- Stops and guides the upper end of a spring-loaded vacuum tube in a small nozzle.
- The tube is stainless, 5.96 mm outside, and ends level with the collar's upper face.
- Datum: the floor on which the collar rests. The tube passes through it by a 6 mm hole.
- From 2.5 mm above the floor, the collar runs in a 9 mm stainless bore. This narrows to 7.5 mm at a step 18 mm above the datum, and the tube must be able to rise 14 mm.
- A compression spring, 7 mm outside and 6 mm inside, stands on the collar and presses with 3 to 7 N.
- It slides at every screw, dry. 200 a year.

The step is 18 mm up and the tube must rise 14 mm, so the collar is 4 mm long. It then acts as the stop at both ends of the travel.

Its outside is 8.9 mm. That leaves 0.1 mm in the 9 mm bore, so the collar also guides the tube's upper end, and it is too wide for both the 7.5 mm bore and the 6 mm hole.

The bore is 6 mm for a 5.96 mm tube, a fine gap for solder. The joint is π × 6 × 4 = 75 mm² in area, ample for 7 N. A screw or pin would find no room in a wall of 1.45 mm. The spring's wire lands on the ring just outside the tube.

Brass C360 slides dry on stainless steel, solders well and cuts freely. The ring is drilled, reamed to 6 mm, turned and parted from 10 mm bar in one go. A drill alone cuts about 0.08 mm over; the collar could then be soldered 0.06 mm off centre, and it has only 0.05 mm on each side in the 9 mm bore.

CAD program (FreeCAD, mm):

```python
"""Tube collar."""

import FreeCAD as App
import Part
from FreeCAD import Vector

TUBE_D = 6
COLLAR_D = 8.9
COLLAR_L = 4

outer = Part.makeCylinder(COLLAR_D / 2, COLLAR_L)
inner = Part.makeCylinder(TUBE_D / 2, COLLAR_L)
tube = outer.cut(inner)

result = tube
Part.show(result)
```
